On each wing of a small drone, a lever turns the control surface, so 80 are needed a year. Taking the hinge line as datum, with x aft and z up, the hollow nylon surface offers a slot 18.4 mm long and 2.3 mm wide, from x = 3.8 to 22.2, open downward from z = +2; its lower skin there lies at about z = −5 to −7. A ball link is held by an M2 screw that reaches 2 mm into the lever at x = 0, z = −19; the ball's centre stands 3 mm off the lever's face. The rod pulls fore and aft with up to 26 N. The surface swings 20° each way, and the fixed wing's lower skin ends 4.5 mm ahead of the hinge. It is used outdoors.

A flat plate does this job, so I cut it by laser from 2 mm aluminium 6061-T6, drill and tap the one M2 hole, and anodise it. At 0.4 mm pitch the thread has five turns in the plate.

The tab is 18 mm long and goes into the slot with glue. Two 3 mm holes let the glue run through and key it.

The front edge stands 4 mm behind the hinge down to z = −9, and only then steps forward to carry the screw. Had it run straight up at x = −3.5, it would swing to x = −5.7 near the skin at 20° and strike the wing's edge at −4.5.

Strength is ample. Just below the skin, at z = −9, the plate is 15.5 mm wide, and 26 N on a 10 mm lever gives 260 / (2 × 15.5² / 6) = about 3 MPa in bending. The ball pulls 4 mm to one side of the plate's middle, and that twist of 104 N mm adds 3 × 104 / (15.5 × 2²) = about 5 MPa in shear. Both are far below the 240 MPa or more at which 6061-T6 yields. Corners are rounded to 2 mm.

The part in CadQuery (millimetres):

```python
"""Elevon horn, drawn flat: x runs aft, y is up (the brief's z) and z runs through the plate. Its origin is on the hinge; two holes key the glue."""

import cadquery as cq

SERVO_Z = -2
ARM_R = 17
HORN_R, HORN_T, HORN_TAB, HORN_TOP = ARM_R - SERVO_Z, 2, (4, 22), 2

front, back = HORN_TAB
horn = (
    cq.Workplane("XY")
    .polyline([(front, HORN_TOP), (front, -9), (-3.5, 2 - HORN_R), (-3.5, -3.5 - HORN_R), (3, -3.5 - HORN_R), (back, -7), (back, HORN_TOP)])
    .close()
    .extrude(HORN_T / 2, both=True)
    .edges("|Z")
    .fillet(2)
    .faces(">Z")
    .workplane(origin=(0, 0, 0))
    .pushPoints([(front + 5, -2.5), (back - 5, -2.5)])
    .hole(3)
    .faces(">Z")
    .workplane(origin=(0, 0, 0))
    .pushPoints([(0, -HORN_R)])
    .hole(2)  # M2
)

result = horn
```
